- The rear half of a robot's round head. It comes off to service the electronics inside.
- Datum: the head's centre; x sideways, y to the rear, z up.
- The front half ends at y = 0. It is a ball of 123 mm radius that narrows below to 51 mm at z = -127. Inside its 3 mm rim is a step 1.5 mm deep and 3.2 mm long.
- A fixed neck of 47 mm radius enters from below.
- Each ear cap, 110 mm across, centres itself in a 92 mm round opening on the x axis, shared by both halves. The caps pull off by hand.
- An aluminium frame inside has side wings with outer faces at x = 88 and -88, each with an M3 thread at y = 37, z = 0.
- No screw may show. It bears only its own weight and a cleaning hand.
- It must match the front half, which is painted; 600 a year.

With the ears off, a driver reaches in through their openings, so that is where the hidden screws go. Two lugs run forward from the inside of the shell and lie against the frame's wings. Each has a 3.4 mm hole at y = 37, well inside the opening's 46 mm radius.

Lugs on a thin shell call for injection moulding. They are 1.2 mm thick and 16 mm wide at the screw, and taper toward their tips, so they leave the mould in the same direction as the shell. The holes run across that direction and are drilled in a jig, which saves slides in the mould.

The lugs are this thin for the sake of the painted face. ABS sinks visibly over a rib thicker than about two thirds of the wall, here 2 mm. Lugs this deep need half a degree of taper a side to leave the mould, so over the 44 mm from the screw to the shell each grows by nearly 0.8 mm, to just under 2 mm. A lug 2 mm thick at the screw would reach 2.8 mm and mark the face. At the screw 1.2 mm is enough: the shell weighs under 3 N, and its lip takes the push of a cleaning hand.

The shell is 3 mm ABS. A lip 1.4 mm thick and 3 mm long enters the front half's step and lines up the painted faces. The ear openings and the neck opening are cut half into this edge. The neck has 1.2 mm of play, so the head never rubs on it.

CAD program (CadQuery, mm):

```python
"""Head back."""

import math
import cadquery as cq

SIDES = (1, -1)  # left, right
CLEAR = {3: 3.4, 4: 4.5, 5: 5.5, 6: 6.6, 8: 9}  # clearance holes, ISO 273
HEIGHT = 1500
WALL = 3
NECK_R = 47
HEAD_R = 123
HEAD_Z = HEIGHT - HEAD_R
CHEEK_ANGLE = 32  # below this the ball runs out into the chin
CHIN_Z, CHIN_R = 1250, 51
HEAD_LIP, NECK_PLAY = 3, 1.2
EAR_HOLE_R = 46
LUG_W, LUG_T, LUG_SCREW_Y = 16, 1.2, 37  # the head's back is screwed on through the ears; a lug grows to just under two thirds of the wall, so that the face doesn't sink
HEAD_FRAME_X = 88

CHIN = CHIN_Z - HEAD_Z


def slab(y0, y1):
    """A wide block between two values along Y."""
    return cq.Workplane("XY", origin=(0, y0, 0)).box(800, y1 - y0, 800, centered=(True, False, True))


def skull(inset):
    """A ball that runs out into the chin."""
    low = math.radians(-CHEEK_ANGLE)
    middle = math.radians((90 - CHEEK_ANGLE) / 2)
    r = HEAD_R - inset

    # the jaw's arc is tangent to the ball, so its centre lies on the cheek's radius
    cheek = cq.Vector(math.cos(low), math.sin(low))
    chin = cq.Vector(CHIN_R, CHIN)
    chord = chin - cheek * HEAD_R
    jaw_r = -chord.dot(chord) / (2 * chord.dot(cheek))
    jaw_center = cheek * (HEAD_R - jaw_r)
    end = chin + (jaw_center - chin).normalized() * inset

    return (
        cq.Workplane("YZ")
        .moveTo(0, r)
        .threePointArc((r * math.cos(middle), r * math.sin(middle)), (r * cheek.x, r * cheek.y))
        .tangentArcPoint((end.x, end.y), relative=False)
        .lineTo(0, end.y)
        .close()
        .revolve(360, (0, 0, 0), (0, 1, 0))
    )


def head_lug(side):
    """A drafted blade that runs forward from the head's back and lies against the frame's wing."""
    back, tip = HEAD_R, LUG_SCREW_Y - 6
    grow_back, grow_tip = (2 * (y - LUG_SCREW_Y) * math.tan(math.radians(0.5)) for y in (back, tip))
    return (
        cq.Workplane("XZ", origin=(side * (HEAD_FRAME_X + 0.25 + LUG_T / 2), back, 0))
        .rect(LUG_T + grow_back, LUG_W + 2 * grow_back)
        .workplane(offset=back - tip)
        .rect(LUG_T + grow_tip, LUG_W + 2 * grow_tip)
        .loft(ruled=True)
    )


body = skull(0).intersect(slab(0, 200))
body = body.union(skull(WALL / 2 + 0.1).intersect(slab(-HEAD_LIP, 1)))  # the lip

hollow = (
    skull(WALL)
    .union(cq.Workplane("YZ").circle(EAR_HOLE_R).extrude(150, both=True))
    .union(cq.Workplane("XY", origin=(0, 0, CHIN)).circle(NECK_R + NECK_PLAY).extrude(15, both=True))
)
for s in SIDES:
    hollow = hollow.cut(head_lug(s))

half = body.cut(hollow)
for s in SIDES:
    seat = (s * (HEAD_FRAME_X + 0.3 + LUG_T), LUG_SCREW_Y, 0)
    half = half.cut(cq.Workplane("YZ", origin=seat).circle(CLEAR[3] / 2).extrude(6, both=True))

result = half
```
